A spindle rotor runs at 25,000 rpm and is balanced in two planes, one at each end of its copper cage. Each plane needs metal that can be drilled away without touching the cage or the shaft.

Interfaces:
- Steel shaft seat, 26.04 mm across. At the front it ends in a shoulder 32 mm across, with a 0.6 mm root radius.
- Cage end face, 44 mm across, on the other side.
- 6 mm of seat is free at each end.
- The finished rotor slides through a 45 mm stator bore.

The rotor may run 100 K above room temperature, and the metal must not shift on the shaft. With two per spindle, the yearly need is 400, all alike.

The ring must keep its grip both hot and fast, so it is 42CrMo4, which expands like the shaft. Brass would give up 26 x 7e-6 x 100 = 0.018 mm of the fit when hot.

It is turned with a 26 mm bore and shrunk on 0.04 mm tight. At 25,000 rpm the bore grows by only about 0.003 mm, so nearly all the fit remains and no key or screw is needed to upset the balance.

The outside is 42 mm, which clears the 45 mm stator bore by 1.5 mm all round. At 6 mm thick the ring weighs 40 g. It is left solid for the balancing drill; a hole 3 mm across and 3 mm deep takes out 0.17 g.

A 0.8 mm chamfer at one end of the bore clears the shaft's 0.6 mm root radius, so the face seats squarely on the shoulder.

The part in build123d (millimetres):

```python
"""Balance ring."""

from build123d import *

ROTOR_BORE = 26
BALANCE_T, BALANCE_D = 6, 42
ROOT_CLEAR = 0.8


def half_section(*corners):
    """The sketch of a turned shape from its (diameter, z) corners."""
    with BuildSketch(Plane.XZ) as section:
        Polygon(*[(d / 2, z) for d, z in corners], align=None)
    return section.sketch


def ring(inner, outer, z, length, mode=Mode.ADD):
    revolve(half_section((inner, z), (outer, z), (outer, z + length), (inner, z + length)), Axis.Z, mode=mode)


def rims(piece, *corners):
    """The circular edges at these (diameter, z) corners."""
    return [e for e in piece.edges().filter_by(GeomType.CIRCLE) for d, z in corners
            if abs(2 * e.radius - d) < 1e-3 and (e.arc_center - Vector(0, 0, z)).length < 1e-3]


with BuildPart() as balance:
    ring(ROTOR_BORE, BALANCE_D, 0, BALANCE_T)
    chamfer(rims(balance, (ROTOR_BORE, 0)), ROOT_CLEAR)

result = balance.part
```
